The back of our spring reel needs a cover that also carries the rear end of a fixed steel shaft. Take heights from the cover's outer face and radii from the shaft.

The shaft's tail is 7.8 mm across and starts at 0.1 with a 0.4 mm chamfer. A steel washer, 8 x 14 x 0.5, must bear at height 2.4; the drum turns on its other side, from 2.9 up, with a radius of 50, or 51.4 from 8.5 up. The ABS housing meets the cover at 5.5, with an outside radius of 57.7, a mouth of radius 55.4 and, from 8 up, ribs inside it. It has four bosses on radius 54.6, at 90°, for pan-head screws 2.2 x 9.5, heads 4.2 x 1.8; the screws need about 7 mm of thread.

The shaft pushes sideways with 33 N in use and 325 N in a proof pull. The hall is dusty, and the screw heads should not stand out. Quantity: 20,000 a year.

A moulded ABS disc does both jobs, because the shaft only turns when the tension is set; a plain 8 mm bore is bearing enough. Past its chamfer the tail bears on 1.9 mm of the bore, which at the proof pull sees 325 / (7.8 x 1.9) = 22 MPa, about half of ABS's yield stress.

The floor is 2 mm thick and rises to 2.4 under the washer, so the drum's lid runs clear of the rest. A 2 mm high lip enters the housing's mouth with 0.35 mm of play and makes dust turn a corner. It is cut away at the four bosses.

The screws have 0.2 mm of play in their 2.6 mm holes, so they take the sideways push before the lip touches. Their heads sit on a shoulder at 3.2, which sinks them 1.4 mm below the back and leaves 7.2 mm of screw in the boss. All holes lie along the pull, so the mould needs no slide.

The part in CadQuery (millimetres):

```python
"""Back cover."""

import cadquery as cq

DRAFT = 1
RIM_R = 57.7
MOUTH_R = 55.4
SEAM_Z = 5.5
COVER_T = 2
THRUST_Z = 2.4
LIP_H = 2
LIP_W = 1.4
LIP_PLAY = 0.35
SCREWS = 4
SCREW_R = 54.6
SCREW_Z = 3.2
CLEAR_D = 2.6
SINK_D = 4.5
BOSS_D = 4.6
BACK_WASHER = (8, 14, 0.5)
TAIL_D = 8


def section(*corners):
    """A closed outline through (u, v) corners; a third number rounds that corner."""
    points = [c[:2] for c in corners]
    outline = cq.Sketch().polygon(points + points[:1])
    for u, v, r in (c for c in corners if len(c) == 3):
        outline = outline.reset().vertices(cq.NearestToPointSelector((u, v, 0))).fillet(r)
    return outline.reset()


lip_r, lip_top = MOUTH_R - LIP_PLAY, SEAM_Z + LIP_H
profile = section((TAIL_D / 2, 0), (RIM_R - 0.1, 0, 0.5), (RIM_R, SEAM_Z), (lip_r, SEAM_Z), (lip_r - 0.1, lip_top, 0.5), (lip_r - LIP_W, lip_top),
                  (lip_r - LIP_W - 0.1, COVER_T, 0.8), (BACK_WASHER[1] / 2 + 0.5, COVER_T), (BACK_WASHER[1] / 2, THRUST_Z), (TAIL_D / 2, THRUST_Z))
cover = cq.Workplane("XZ").placeSketch(profile).revolve(360, (0, 0, 0), (0, 1, 0))

boss_outline = (
    cq.Sketch()
    .parray(SCREW_R, 0, 360, SCREWS)
    .circle(SINK_D / 2 + 1.3)
    .reset()
    .circle(MOUTH_R + 1, mode="i")
)
bosses = (
    cq.Workplane("XY", origin=(0, 0, COVER_T))
    .placeSketch(boss_outline)
    .extrude(SEAM_Z - COVER_T, taper=DRAFT)
)
cover = cover.union(bosses)

# the lip stops at the housing's bosses
lip_gaps = (
    cq.Workplane("XY", origin=(0, 0, SEAM_Z))
    .polarArray(SCREW_R, 0, 360, SCREWS)
    .box(2 * BOSS_D, 2 * BOSS_D, LIP_H, centered=(True, True, False))
)
cover = cover.cut(lip_gaps)

sink = cq.Solid.makeCone(SINK_D / 2 + 0.05, SINK_D / 2, SCREW_Z)
screws = cq.Workplane("XY").polarArray(SCREW_R, 0, 360, SCREWS)
cover = cover.cut(screws.eachpoint(lambda loc: sink.moved(loc)))
cover = cover.cut(screws.circle(CLEAR_D / 2).extrude(SEAM_Z))

result = cover
```
